Four of these go into each gripper, 2,000 a year. Each one is the fixed half of a finger's hinge.

Datum is the pivot axis, x outward, y toward the fingertip. The post stands on a flat arm at y = -24. The arm is 13.5 mm wide and ends at x = 4. Two M3 screws come up through it, 7.5 mm apart across the arm, and reach 6 mm into the post. The finger's two side plates are 18 mm apart and swing on a 4.95 mm pin through the post, from 22.4° outward to 21° inward.

An M3 screw joins the plates at (6, -1) with the finger upright, and swings with them to (5.2, -3.2) when wide open. The finger's underside stays 6 mm from the pivot. Loads at the pivot if one finger jams: 251 N along y either way, 90 N along x; in use, a quarter of that. The hinge is greased and should have little side play.

The hinge needs a long bearing, but the arm below is only 13.5 mm wide. So the post is an 8 × 13.5 mm bar with a 7 mm boss on each side of its eye. The bosses bring the bearing to 17.7 mm and leave 0.3 mm of end play between the plates.

I mill it from 6061 bar and ream the eye to 5 mm, 0.05 mm over the pin. The pressure in use is about 67 / (4.95 × 17.7) = 0.8 MPa, so greased aluminium can run on the pin without a bush.

With the finger wide open, the plates' M3 screw would cut 0.3 mm into the post's outer face. A round hollow 0.9 mm deep lets it pass and leaves 1.3 mm of wall to the eye. The head is rounded at 3 mm and stays within 4.5 mm of the pivot, clear of the finger. The foot has two M3 threads 7 mm deep. In a jam, bending and pull together put about 400 N on each screw.

The part in build123d (millimetres):

```python
"""Post."""

from functools import cache
from math import radians, tan
from build123d import *

EDGE = 0.3  # edge break and lead-in
DRILL_POINT = 140
PITCH = {2.5: 0.45, 3: 0.5, 4: 0.7, 5: 0.8}
TAP_DRILL = {2.5: 2.05, 3: 2.5, 4: 3.3, 5: 4.2}
TAP_RUN_OUT = 3  # pitches of drilled hole under a blind thread
PIVOT_HEIGHT = 24
POST_T, POST_W, POST_SCREW_PITCH = 8, 13.5, 7.5
POST_HEAD_R, POST_THREAD = 3, 7
RELIEF_D, RELIEF_DEPTH, RELIEF_DROP = 6, 0.9, 3.1  # the tie screw swings into this hollow as the finger opens
BOSS_D, END_PLAY = 7, 0.3
BOSS_ROOM = 6  # the edge break of the bar stops so far short of the eye
EYE_BORE = 5
FINGER_W = 18
RELIEF_AT = (POST_T / 2 - RELIEF_DEPTH + RELIEF_D / 2, -RELIEF_DROP)
EYE_W = FINGER_W - END_PLAY


def drilled_depth(size, thread):
    """Depth of the tap drill's full diameter under a blind thread."""
    return thread + TAP_RUN_OUT * PITCH[size]


def point_length(d):
    return d / 2 / tan(radians(DRILL_POINT / 2))


def section(*corners):
    """A half section for revolving about z, from (radius, height) corners."""
    with BuildSketch(Plane.XZ) as half:
        with BuildLine():
            Polyline(*corners, close=True)
        make_face()
    return half.sketch


@cache
def tapped_hole(size, thread):
    """A blind tapped hole, down from z = 0."""
    core, deep = TAP_DRILL[size] / 2, drilled_depth(size, thread)
    with BuildPart() as hole:
        revolve(section((0, 0), (size / 2, 0), (size / 2, -thread), (core, -thread), (core, -deep), (0, -deep - point_length(2 * core))), Axis.Z)
    return hole.part


def rims(builder, d, *heights):
    """The round edges of that diameter at those heights."""
    circles = builder.edges().filter_by(GeomType.CIRCLE)
    return [e for e in circles if abs(2 * e.radius - d) < 1e-4 and any(abs(e.center().Z - z) < 1e-4 for z in heights)]


def outlines(builder):
    """The outer edges of the lowest and the highest face."""
    faces = builder.faces().filter_by(Plane.XY).sort_by(Axis.Z)
    return faces[0].outer_wire().edges() + faces[-1].outer_wire().edges()


def hinge_bar(profile, width, eye):
    """The body of the post, with a boss on each side of its eye at that height."""
    with BuildPart() as bar:
        extrude(profile, width / 2, both=True)
        chamfer(outlines(bar), EDGE)
        with BuildSketch():
            add(profile)
            split(bisect_by=Plane.ZX.offset(eye - BOSS_ROOM))
        extrude(amount=width / 2, both=True)
        with Locations((0, eye)):
            Cylinder(BOSS_D / 2, EYE_W)
            Hole(EYE_BORE / 2)
        chamfer(rims(bar, EYE_BORE, -EYE_W / 2, EYE_W / 2), EDGE)
    return bar.part


def post_profile():
    """The pivot is the origin."""
    with BuildSketch() as profile:
        with Locations((0, -PIVOT_HEIGHT)):
            Rectangle(POST_T, PIVOT_HEIGHT + POST_T / 2, align=(Align.CENTER, Align.MIN))
        fillet(profile.vertices().group_by(Axis.Y)[-1], POST_HEAD_R)
    return profile.sketch


with BuildPart() as post:
    add(hinge_bar(post_profile(), POST_W, 0))
    with Locations(RELIEF_AT):
        Hole(RELIEF_D / 2)
    with Locations(Plane.XZ.offset(PIVOT_HEIGHT)), GridLocations(0, POST_SCREW_PITCH, 1, 2):
        add(tapped_hole(3, POST_THREAD), mode=Mode.SUBTRACT)

result = post.part
```
